A 4 mm data cable runs along the outside of a vehicle's hull between a radio's mount and a block where it enters the hull, and this piece shields it from rubble and hose jets. The two neighbours' faces are 43 mm apart, each with a 16 mm socket 5 deep; both sockets lie on one axis, 17 mm out from the flat hull. Forty a year are needed.

The conduit is a thick tube caught between its neighbours, so it needs no screws. Its body is 42.6 mm long, which leaves 0.2 at each end for sealant. A spigot at each end, 15.8 mm across and 4 long, enters the socket and stops 1.2 short of its floor.

An 11 mm bore passes the cable with room to thread it, and leaves 2.4 mm of wall in the spigots. The body is 26 mm across, with a 32 mm collar over the last 12 mm; even the collar clears the hull by 1 mm.

It is turned from 6061-T6 bar from both ends and drilled through. The solid wall, 7.5 mm in the body, takes knocks that would dent sheet or a hose.

The part in CadQuery (millimetres):

```python
"""Radio conduit."""

import cadquery as cq

CLEAR = {3: 3.4, 4: 4.5, 5: 5.5, 6: 6.6, 8: 9, 10: 11, 12: 13}
MOUNT_FROM = -99
CONDUIT_SPIGOT = 16
FOOT_TO = -142

CONDUIT_L = MOUNT_FROM - FOOT_TO - 0.4

tube = cq.Workplane("XY").circle(13).extrude(CONDUIT_L - 12).faces("<Z").chamfer(0.5)

collar = (
    cq.Workplane("XY", origin=(0, 0, CONDUIT_L - 12))
    .circle(16)
    .extrude(12)
    .faces("<Z")
    .chamfer(1.5)
    .faces(">Z")
    .chamfer(0.5)
)

spigots = (
    cq.Workplane("XY", origin=(0, 0, -4))
    .circle(CONDUIT_SPIGOT / 2 - 0.1)
    .extrude(CONDUIT_L + 8)
    .faces("<Z or >Z")
    .chamfer(0.5)
)

bore = cq.Workplane("XY", origin=(0, 0, -5)).circle(CLEAR[10] / 2).extrude(CONDUIT_L + 10)

conduit = tube.union(collar).union(spigots).cut(bore)

result = conduit
```
